The low nose of a delivery robot needs a soft edge that feels a touch, ahead and round both corners.
- Datum: the robot's middle on the floor, y ahead. The nose is 392 mm wide with its front at y 260 and corners of R68, and leans inward by 1° as it rises.
- A bought switch strip, 2.9 thick and 15 high, must sit inside. Its lead enters the nose through an 8 mm hole at x 0, z 45.
- Room: z 31 to 60, with charging contacts above; y up to 272, because a dock stands ahead; x within ±204, because the cabin's sides stand close by.
- It meets walls, shoes and cleaning fluid.
- 2,000 a year.

The strip has to lie between rubber on both sides, so the band is 10 mm thick: 3.5 behind, a 3 mm slot, and 3.5 in front to pass on the touch. That brings its face to y 270. The slot is open from below, so the strip goes in after moulding. At the middle a notch 8 mm wide opens it to the back, where the lead turns into the nose.

The band is 25 high, from z 32 to 57. It starts at y 203, already on the corners' curve, and wraps both. At full thickness its ends would reach x 205, beyond the room. They taper instead, and the widest place is about 200.

The back leans by the same 1° as the nose, so it lies flat on it. The outer edges are rounded by 2.5. EPDM stands wet cleaning, and compression moulding forms curve and slot in one piece.

The model, in FreeCAD:

```python
"""Chassis bumper. Wraps the nose's corners, and takes a switch strip from below."""

import math
import FreeCAD as App
import Part
from FreeCAD import Vector

BUMPER_H = 25
LEAD_HOLE = 8
BODY_HALF = 196
BODY_BACK = 260
BODY_R = 68
BODY_Z = 30
NOSE_BUMPER_Z, NOSE_BUMPER_T, NOSE_BUMPER_END_Y = 32, 10, 203


def outline(grow, z):
    """The nose's outline at height z, grown at the sides and the back."""
    half, back, r = BODY_HALF + grow, BODY_BACK + grow, BODY_R + grow
    x, y = half - r, back - r
    d = r * math.sqrt(0.5)
    return Part.Wire([
        Part.LineSegment(Vector(-half, 0, z), Vector(half, 0, z)).toShape(),
        Part.LineSegment(Vector(half, 0, z), Vector(half, y, z)).toShape(),
        Part.Arc(Vector(half, y, z), Vector(x + d, y + d, z), Vector(x, back, z)).toShape(),
        Part.LineSegment(Vector(x, back, z), Vector(-x, back, z)).toShape(),
        Part.Arc(Vector(-x, back, z), Vector(-x - d, y + d, z), Vector(-half, y, z)).toShape(),
        Part.LineSegment(Vector(-half, y, z), Vector(-half, 0, z)).toShape(),
    ])


def slope(degrees):
    return math.tan(math.radians(degrees))


def nose(grow, z0, z1, draft=0.0):
    """The cover's nose, grown; with draft it narrows on the way up. Origin: on the bumper's lower edge."""
    grow -= (NOSE_BUMPER_Z - BODY_Z) * slope(1)
    if draft:
        return Part.makeLoft([outline(grow, z0), outline(grow - (z1 - z0) * slope(draft), z1)], True, True)
    return Part.Face(outline(grow, z0)).extrude(Vector(0, 0, z1 - z0))


def nose_band(grow, z0, z1, end_y):
    """The cover's nose, grown, from end_y on."""
    return nose(grow, z0, z1).common(Part.makeBox(600, 300 - end_y, 35, Vector(-300, end_y, -5)))


def nose_slot():
    return nose_band(6.5, -1, 17, NOSE_BUMPER_END_Y + 20).cut(nose(3.5, -2, 18))


def nose_bumper_room():
    return [nose_slot(), Part.makeBox(LEAD_HOLE, 9, 18, Vector(-LEAD_HOLE / 2, BODY_BACK - 4.5, -1))]


bumper = nose_band(NOSE_BUMPER_T, 0, BUMPER_H, NOSE_BUMPER_END_Y)
rims = [e for e in bumper.Edges if e.BoundBox.ZLength < 0.01 and e.CenterOfMass.y > NOSE_BUMPER_END_Y + 1]
bumper = bumper.makeFillet(2.5, rims)

ends = Part.makePolygon([
    Vector(BODY_HALF + 0.5, NOSE_BUMPER_END_Y, -5),
    Vector(BODY_HALF + 20, 300, -5),
    Vector(-BODY_HALF - 20, 300, -5),
    Vector(-BODY_HALF - 0.5, NOSE_BUMPER_END_Y, -5),
    Vector(BODY_HALF + 0.5, NOSE_BUMPER_END_Y, -5),
])
bumper = bumper.common(Part.Face(ends).extrude(Vector(0, 0, 35)))

for room in [nose(0, 0, BUMPER_H, 1), *nose_bumper_room()]:
    bumper = bumper.cut(room)

result = bumper.removeSplitter()
Part.show(result)
```
